Carries battery and electronics in the middle of a rover. Sizes count from the rover's middle: x forward, y to the left.

- Four slotted rails support it, 40 mm wide, with slots at y = ±185 and ±350 mm.
- Posts at the four corners leave 440 mm in x; side panels leave 740 mm in y.
- A closed floor lies 40 mm below the rails' tops, so nobody reaches the underside once it is in.
- Battery: 14 kg, 320 x 230 mm, centred at y = 95 mm, slid in from the left. Its guides need M6 threads at (±180, 60) and (±180, 130), its end stops at (±78, -49.5) and (±78, 239.5).
- Electronics: about 4 kg on four M6 rubber mounts at (±172, -50) and (±172, -282).
- Bumps triple the weights.
- Some damp; 20 a year.

The battery slides in over the tray, so the top must be flat and free of screw heads in its path. A plain laser-cut sheet does this, in 5052-H32, which needs no coating here.

The widest free span is 330 mm, between the two inner rails. The battery in a bump weighs 14 x 3 x 9.81 = 412 N. Spread over that span, it bends a 3 mm sheet by 2.8 mm at 26 MPa. A 2 mm sheet would sag more than 9 mm.

The sheet measures 434 x 734 mm, which leaves 3 mm all round to posts and panels. Eight M6 screws hold it, two on each rail.

The underside can't be reached later, so guides and end stops get eight clinch nuts, pressed into 8.7 mm holes from below. The rubber mounts are screwed on from underneath through plain 6.6 mm holes, before the tray goes in.

CAD program (CadQuery, mm):

```python
"""Tray."""

import cadquery as cq

DECK_W = 740
SPINE_W = 410
RAIL = 40  # 40 series profile, slot 8
SIDE_Y = (DECK_W - RAIL) / 2
SPINE_Y = (SPINE_W - RAIL) / 2
CLEAR = {3: 3.4, 4: 4.5, 5: 5.5, 6: 6.6, 8: 9, 10: 11}  # clearance holes, ISO 273
CLINCH_HOLE = {4: 5.4, 6: 8.7}
TRAY_T, TRAY_L, TRAY_W = 3, 434, 734
TRAY_SCREWS = [(e * 205, s * y) for e in (1, -1) for s in (1, -1) for y in (SPINE_Y, SIDE_Y)]
BATTERY, BATTERY_Y = (320, 230, 150), 95
STRAP_SCREWS = [(e * 180, BATTERY_Y + s * 35) for e in (1, -1) for s in (1, -1)]
PAD_SQUEEZED = 7.5
KEEPER_HOLE = (78, 22)
KEEPER_Y = BATTERY[1] / 2 + PAD_SQUEEZED  # from the pack's middle
KEEPER_SCREWS = {s: [(e * KEEPER_HOLE[0], BATTERY_Y + s * (KEEPER_Y + KEEPER_HOLE[1])) for e in (1, -1)] for s in (1, -1)}
RACK_Y = -166
BUFFERS = [(e * 172, RACK_Y + s * 116) for e in (1, -1) for s in (1, -1)]

TRAY_NUTS = STRAP_SCREWS + KEEPER_SCREWS[1] + KEEPER_SCREWS[-1]

result = (
    cq.Workplane("XY")
    .box(TRAY_L, TRAY_W, TRAY_T)
    .edges("|Z")
    .fillet(5)
    .faces(">Z")
    .workplane(origin=(0, 0, 0))
    .pushPoints(TRAY_SCREWS + BUFFERS)
    .hole(CLEAR[6])
    .faces(">Z")
    .workplane(origin=(0, 0, 0))
    .pushPoints(TRAY_NUTS)
    .hole(CLINCH_HOLE[6])
)
```
